Design the pulley that drives a flat belt, 20 mm wide and 2 mm thick, at 200 N of tension. The belt turns a steel core of 104 mm, which should reach at least 65 rpm when the pulley's shaft runs at its top speed of 140 rpm. The shaft is 18 mm in diameter and ends 29.5 mm beyond a 24 mm collar; a 24 mm washer is screwed against its end. It has a 6 x 6 x 25 mm key that stands 2.5 mm out. Peak torque is 9 N m. The belt's middle runs 15 mm from the collar, and the belt has to be stretched over the pulley's edge by hand. One per machine, 40 a year.

Speed sets the diameter: 56 mm gives 140 x 56 / 104 = 75 rpm at the core. The pulley is 30 mm long, half a millimetre more than the shaft's end, so the washer clamps the pulley and not the shaft. This also puts the belt in the middle.

Flanges 3 mm wide leave a 24 mm track, 2 mm of play on each side of the belt. They stand 4 mm above the middle of the track, twice the belt's thickness, yet low enough to stretch the belt over.

Flanges only catch a flat belt, they don't steer it. On a plain cylinder the belt wanders until its edge rubs on a flange, frays and may climb it. So the track has a crown 0.3 mm high, the usual height for pulleys of 40 to 112 mm: it is 56 mm in diameter in the middle, falling in a smooth curve to 55.4 mm at both flanges.

Aluminium is strong enough at the key: 9 N m at a 9 mm radius is 1,000 N, and on 2.5 x 19 mm of key flank that makes 21 MPa. The pulley is turned in two set-ups, with the bore reamed in the first. The keyway is broached, and anodising hardens the surface against the belt's rubbing.

CAD program (build123d, mm):

```python
"""Drive pulley."""

from build123d import *

PULLEY_W = 30
PULLEY_RIM = (3, 4)
DRIVE_PULLEY_D = 56  # in the middle of the track
CROWN = 0.3  # the track's fall in radius from its middle to the flanges, which steers the belt
DRIVE_SHAFT_D, DRIVE_KEY = 18, (6, 25, 3.5, 2.8)  # DIN 6885 key: width, length, depth in shaft and in hub


def both(half):
    return (-half, half)


def block(xs, ys, zs, mode=Mode.ADD):
    with Locations((min(xs), min(ys), min(zs))):
        Box(abs(xs[1] - xs[0]), abs(ys[1] - ys[0]), abs(zs[1] - zs[0]), align=Align.MIN, mode=mode)


def outline(points, plane=Plane.XY):
    """A sketch through corners (u, v), or (u, v, radius) where they are rounded."""
    with BuildSketch(plane) as sketch:
        with BuildLine():
            Polyline(*[p[:2] for p in points], close=True)
        make_face()
        for u, v, radius in (p for p in points if len(p) == 3):
            fillet(sketch.vertices().sort_by_distance((u, v, 0))[0], radius)
    return sketch.sketch


def turned(points, mode=Mode.ADD):
    """Revolves the half section (radius, z) about Z."""
    revolve(outline(points, Plane.XZ), Axis.Z, mode=mode)


def pulley_rim(d):
    """The rim before its track is cut."""
    flange = d / 2 + PULLEY_RIM[1]
    return [(flange - 0.5, 0), (flange, 0.5), (flange, PULLEY_W - 0.5), (flange - 0.5, PULLEY_W)]


def belt_track(d):
    """Cuts the crowned track between the flanges."""
    wide, high = PULLEY_RIM
    top, edge, outside = d / 2, d / 2 - CROWN, d / 2 + high + 1
    with BuildSketch(Plane.XZ) as section:
        with BuildLine():
            ThreePointArc((edge, wide), (top, PULLEY_W / 2), (edge, PULLEY_W - wide))
            Polyline((edge, PULLEY_W - wide), (outside, PULLEY_W - wide), (outside, wide), (edge, wide))
        make_face()
    revolve(section.sketch, Axis.Z, mode=Mode.SUBTRACT)


r = DRIVE_SHAFT_D / 2
with BuildPart() as pulley:
    turned([(r, 0.8), (r + 0.8, 0), *pulley_rim(DRIVE_PULLEY_D), (r, PULLEY_W)])
    belt_track(DRIVE_PULLEY_D)
    block((0, r + DRIVE_KEY[3]), both(DRIVE_KEY[0] / 2), (0, PULLEY_W), Mode.SUBTRACT)

result = pulley.part
```
